- This is the fixed face against which upright glass gel moulds are clamped. Gel thickness must stay true within 0.1 mm.
- Datum: middle of the foot, on the clamping face; x sideways, z up, in mm.
- Below: a flat acrylic base, bonded.
- Sides: the rear edges of two acrylic side walls are bonded to the clamping face, from x ±83 to ±91, up to z 150.
- Moulds: glass 160 wide and 140 or 160 high, standing at z 0. The top of one glass has a comb opening 17 deep. Fingers must be able to grip the 140 glass from behind.
- Load: 350 N rearward at each of x ±66, z 75.
- Room behind: 53 mm from the clamping face to the base's rear edge.
- Splashed with gel solution; washed warm with detergent.
- One per stand, 300 a year.

Stiffness decides the wall's thickness, because a wall that bows no longer backs the glass against the liquid's pressure. I use 10 mm cast acrylic, which is (10/8)³ = 1.95 times as stiff as 8 mm and cements to its neighbours. It is routed, since a laser leaves stressed edges that can craze in the cement.

The wall is 182 mm wide, to cover both side walls, and 150 mm high, to match them.

A 140 mm glass would end 10 mm below the top, out of reach from behind. A gap 70 mm wide and 40 mm deep bares its upper 30 mm and reaches 13 mm below the comb opening. The gap's lower corners have 10 mm radii and its lips 3 mm.

The gap leaves 110 mm of height at the middle. Each load acts 21 mm inside its seam's centre, so the stress there is 350 × 21 / (110 × 10² / 6) = 4.0 MPa, without counting help from the base.

The same beam, with E = 3000 MPa, bows by 350 × 21 × (3 × 174² − 4 × 21²) / (24 × 3000 × 110 × 10³ / 12) = 1.0 mm at the middle. The base and the stiffness of the side walls lessen this, by how much I haven't worked out, so 10 mm isn't yet shown to keep the gel within 0.1 mm. Before the year's walls are cut, I'll cast a gel with one wall clamped at 350 N a side and measure it across its width; if it is out by more than 0.1 mm, the wall must be thicker.

Free edges are broken by 0.5 mm. The foot and the side seams stay square, so that the cement fills them.

The model, in build123d:

```python
"""Back wall, drawn lying on its clamping face (z 0): y runs up the wall, z rearward, and the origin is 75 above the foot."""

from build123d import *

EDGE = 0.5  # broken edges
WALL_H = 150
POCKET_W = 166  # between the side walls, which are cemented round a square block of this width, whatever the sheet's thickness
BACK_T = 10
GAP_W, GAP_H = 70, 40  # finger gap in the back wall, down past the comb notch of glass 140 long
GAP_R, GAP_LIP_R = 10, 3
SIDE_T = 8
HOLDER_W = POCKET_W + 2 * SIDE_T


def rims(piece):
    """The edges round a piece's upper face and round its lower face."""
    rows = piece.edges().group_by(Axis.Z)
    return rows[-1], rows[0]


with BuildPart() as wall:
    with BuildSketch() as outline:
        Rectangle(HOLDER_W, WALL_H)
        with Locations((0, WALL_H / 2)):
            RectangleRounded(GAP_W, 2 * GAP_H, GAP_R, mode=Mode.SUBTRACT)
        fillet(outline.vertices().group_by(Axis.Y)[-1].sort_by(Axis.X)[1:3], GAP_LIP_R)
    extrude(amount=BACK_T)
    outer, inner = (rim.sort_by(Axis.Y) for rim in rims(wall))
    chamfer(outer[1:] + inner[3:], EDGE)  # the foot and the two upright seams stay square

result = wall.part
```
